One motor drives both base beams of a gantry, and this shaft carries the far beam's share of its torque across the gap. It is held only by two jaw couplings, whose clamp hubs are 30 mm long and can be bored and keyed to suit. The hubs' inner faces, where the spiders begin, stand 358 mm to either side of mid-span, and the shaft may not pass them. Peak torque is 24 N m, reversing, at up to 600 rpm. The far belt runs at a radius of 23.9 mm and should lag by no more than 0.4 mm from the shaft's twist. The shaft lies open in a dusty workshop. Fifty are needed a year.

Twist sets the diameter here, not strength. A solid 20 mm bar, 716 mm long, twists by 24,000 × 716 / (77,000 × 15,708) = 0.0142 rad, which is 0.34 mm at the belt. At 15 mm the lag would be about three times that.

The shaft lies open, so it is stainless 303 and needs no coating that would upset the clamp hubs' fit. Ground bar already has the right diameter. It is only faced to length and given 1 mm chamfers, fed through the lathe's spindle.

Each end fills its 30 mm hub and has a keyway 6 mm wide and 3.5 mm deep for a 25 mm key. The two keyways are milled in line, so both hubs sit at the same angle.

The model, in build123d:

```python
"""Connecting shaft."""

from collections import namedtuple
from build123d import *

CUT = Mode.SUBTRACT
KEY_PLAY = 0.2


def both(half, middle=0):
    return [middle - half, middle + half]


SPAN = 900  # between the X beams' centres
Key = namedtuple("Key", "side length shaft hub")  # DIN 6885, with the keyways' depths
KEY6 = Key(6, 25, 3.5, 2.8)
HUB_L = 30
SPIDER_L = 18
COUPLING_Y = 44  # its outer end, from the beam's centre
SHAFT_D = 20
SHAFT_L = SPAN - 2 * (COUPLING_Y + HUB_L + SPIDER_L)
SHAFT_HALF = [(SHAFT_D, SHAFT_L / 2 - 1), (SHAFT_D - 2, SHAFT_L / 2)]
SHAFT_KEYS = both(SHAFT_L / 2 - HUB_L / 2)


def mirrored(half):
    return [(d, -z) for d, z in half[::-1]] + half


def turned(outline, bore=None):
    """Revolves an outline, and a bore, of (diameter, z) with z rising."""
    bore = bore or [(0, outline[0][1]), (0, outline[-1][1])]
    with BuildSketch(Plane.XZ) as section:
        Polygon(*[(d / 2, z) for d, z in outline + bore[::-1]], align=None)
    revolve(section.sketch, Axis.Z)


def shaft_keyway(key, d, z):
    with BuildSketch(Plane.YZ.offset(d / 2 - key.shaft)) as way:
        with Locations((0, z)):
            SlotOverall(key.length + KEY_PLAY, key.side, rotation=90)
    extrude(way.sketch, amount=key.side, mode=CUT)


with BuildPart() as part:
    turned(mirrored(SHAFT_HALF))
    for z in SHAFT_KEYS:
        shaft_keyway(KEY6, SHAFT_D, z)

result = part.part
```
